At one end of each cell string in a flexible solar panel, the last strip's back must be connected to a collecting bus. Five of these conductors share the job.

- Strip: 52.25 mm long, its back face at z = -0.1 mm.
- Bus: 5 mm wide, starting 3 mm beyond the strip's edge; its back face is also at z = -0.1 mm.
- Drawn state: strip bowed to 440 mm radius at z = 0, front outward. From 1 mm beyond its edge the panel is straight.
- Soft encapsulant reaches back to z = -0.7 mm; leave 0.15 mm of it behind the metal.
- 0.56 A per conductor, soldered at both ends.
- 400,000 a year.

Strip and bus offer their back faces at one level, so a single flat wire can lie against both without a crank. The only curve is the 440 mm bow, which it follows under the strip before running straight for the last 7 mm.

Tinned soft copper of 1 x 0.2 mm carries 0.56/0.2 = 2.8 A/mm2. It reaches z = -0.3 and leaves 0.4 mm of encapsulant behind it.

It starts 1 mm inside the strip's far edge, so that current is collected over nearly the whole strip, and ends flush with the bus's outer edge, so that no tip sticks out towards the panel's border. That makes 59.25 mm in all. The wire is fed and cut from a solder-coated spool, with no tool for its shape.

The model, in build123d:

```python
"""Rear end ribbon. It starts under the strip, along +y, with the front toward +z.

The origin is the middle of the wire's section there, at z = -0.2 mm in the brief.
"""

from math import degrees, radians, sin
from build123d import *

WAFER = 156.75
CELL_T = 0.2
GAP = 2
CUTS = 3
STRIP = WAFER / CUTS
PITCH = STRIP + GAP
BOW_R = 440
RIBBON_W = 1
RIBBON_T = 0.2
BUS_W = 5
RIBBON_LEVEL = (CELL_T + RIBBON_T) / 2
REACH = STRIP / 2 - 1  # from a strip's middle to a ribbon's tip


def lap(length, level):
    """A straight length of ribbon that flexes with the panel."""
    return -degrees(length / BOW_R), BOW_R + level


REAR_RIBBON = [lap(REACH + PITCH / 2, -RIBBON_LEVEL), GAP + BUS_W]
width = RIBBON_W
thick = RIBBON_T
moves = REAR_RIBBON

with BuildPart() as wire:
    with BuildLine() as path:
        at, way = Vector(), Vector(0, 1, 0)
        for move in moves:
            if isinstance(move, tuple):
                angle, radius = move
                chord = 2 * radius * sin(radians(abs(angle) / 2))
                run = TangentArc(at, at + way.rotate(Axis.X, angle / 2) * chord, tangent=way)
            else:
                run = Line(at, at + way * move)
            at, way = run @ 1, run % 1
    with BuildSketch(Plane.XZ):
        Rectangle(width, thick)
    sweep(path=path.wire())

result = wire.part
```
